Please design the white shell round a transport robot's upper body. x and y start at the robot's centre, nose at -y; z = 0 is the lower rim, 650 x 950 mm with 105 mm corners.

Twenty M5 pillars end at z = 63: (±300, ±70), (±300, ±210), (±300, ±350), (±205, ±440), (±82, 440) and (±137, -379). A metal top plate, screwed onto them over your part, takes all stepping loads.

Through the top pass a moving deck, 570 x 736 mm with 60 mm corners, centred at y = 43; mast uprights, 25 x 50 mm, at (±74, -402); 50 mm speakers at (±151, -416); and sensor cables at (±225, -365), each in a 15 mm grommet between two M4 screw heads, 27 mm apart in x, which all stand up to 2.2 mm down from the top plate. At each end a stop button with a 28 mm collar sits at z = 43 on its own bracket, and a camera stands between z = 3 and 23, with its 8 mm lenses at z = 13 and up to 32 mm from the middle. Side cameras look out at y = 0, z = 13; their 14 mm lenses end at x = ±320, just inside the wall. We build 200 a year and can't pay for a large mould.

A shell this wide without a large mould means vacuum forming: ABS, drawn over one tool, then routed, with the wall holes drilled in a jig. The sides lean in by 3 degrees to release, and the top edge is rounded by 5.5 mm.

The 3 mm top lies on the pillars and is clamped by the top plate. A foot's load passes through it in compression at the pillars, so the plastic never has to span. The twenty holes are 6.5 mm for M5, which leaves room for heat and forming error.

The deck's opening is 4 mm larger all round. The holes for the stop buttons are 31 mm, 1.5 mm clear of the collars, so a blow on a button goes to its bracket and not into the shell. Each end camera looks out through a notch, 82 mm wide and 19 mm high, open at the rim.

The part in CadQuery (millimetres):

```python
"""Upper cover."""

import math
import cadquery as cq

SIDES = (1, -1)


def four(x, y, cx=0, cy=0):
    return [(cx + i * x, cy + j * y) for j in (-1, 1) for i in SIDES]


def pair(x, y=0):
    return [(x, y), (-x, y)]


HALF_W, HALF_L, CORNER_R = 325, 475, 105
BAND_Z = 277
COVER_TOP = 343
SHELL = 3
DRAFT = 3
SHELL_EDGE_R = 5.5
CEILING_TOP = BAND_Z + SHELL
NOTCH_W, NOTCH_TOP = 82, 296
STOP_Z = 320
STOP_WAY = 31
SPEAKER_AT = (151, -416)
SPEAKER_D = 50
POST_AT = (225, -365)
POST_W = 40
DECK_X, DECK_FRONT, DECK_REAR, DECK_R, DECK_GAP = 285, -325, 411, 60, 4
DECK_Y, DECK_HALF = (DECK_FRONT + DECK_REAR) / 2, (DECK_REAR - DECK_FRONT) / 2
MAST_SPLIT = -402
LENS_D = 14
TOP_PILLARS = four(300, 70) + four(300, 210) + four(300, 350) + four(205, 440) + pair(82, 440) + pair(137, -379)
CAMERA_H = 20


def pad(w, h, z0, z1, r, y=0, taper=0):
    """Extrudes a rectangle with corner radius r from z0 to z1."""
    outline = cq.Sketch().rect(w, h).vertices().fillet(r)
    return cq.Workplane("XY", origin=(0, y, z0)).placeSketch(outline).extrude(z1 - z0, taper=taper)


def drafted(x, y, r, z0, z1, edge, angle=DRAFT):
    """A rounded block that leans in by its draft, with its top edge rounded."""
    return pad(2 * x, 2 * y, z0, z1, r, taper=angle).faces(">Z").edges().fillet(edge)


LEAN = math.tan(math.radians(DRAFT))


def cover_room(below, edge=3.5):
    """The inside of the upper cover, carried on below its rim."""
    inset = SHELL - below * LEAN
    return drafted(HALF_W - inset, HALF_L - inset, CORNER_R - inset, -below, COVER_TOP - BAND_Z - SHELL, edge)


height = COVER_TOP - BAND_Z
cover = drafted(HALF_W, HALF_L, CORNER_R, 0, height, SHELL_EDGE_R).cut(cover_room(1))

# Ways for the deck's skirt, the mast's uprights and the speakers.
deck_way = pad(
    2 * (DECK_X + DECK_GAP), 2 * (DECK_HALF + DECK_GAP), height - SHELL, height, DECK_R + DECK_GAP, DECK_Y
)
upright_way = pad(183, 53, height - SHELL, height, 6.5, MAST_SPLIT)
cover = cover.cut(deck_way).cut(upright_way)
cover = (
    cover.faces(">Z")
    .workplane(origin=(0, 0, height))
    .pushPoints(pair(*SPEAKER_AT))
    .circle((SPEAKER_D + 6) / 2)
    .cutBlind(-SHELL)
    .pushPoints(pair(*POST_AT))
    .slot2D(POST_W, 16)
    .cutBlind(-SHELL)
    .pushPoints(TOP_PILLARS)
    .circle(6.5 / 2)
    .cutBlind(-SHELL)
)

notches = (
    cq.Workplane("XY")
    .pushPoints([(0, -HALF_L), (0, HALF_L)])
    .rect(NOTCH_W, 20)
    .extrude(NOTCH_TOP - BAND_Z)
)
cover = cover.cut(notches)

stop_z = STOP_Z - BAND_Z
stop_plane = cq.Plane(origin=(0, -HALF_L + stop_z * LEAN, stop_z), xDir=(1, 0, 0), normal=(0, -1, LEAN))
stop_way = cq.Workplane(stop_plane).workplane(offset=1).circle(STOP_WAY / 2).extrude(-(SHELL + 2))
cover = cover.cut(stop_way).cut(stop_way.rotate((0, 0, 0), (0, 0, 1), 180))

# side cameras
for s in SIDES:
    lens_way = (
        cq.Workplane("YZ", origin=(s * HALF_W, 0, CEILING_TOP - BAND_Z + CAMERA_H / 2))
        .circle(LENS_D / 2)
        .extrude(-s * 2 * SHELL)
    )
    cover = cover.cut(lens_way)

result = cover
```
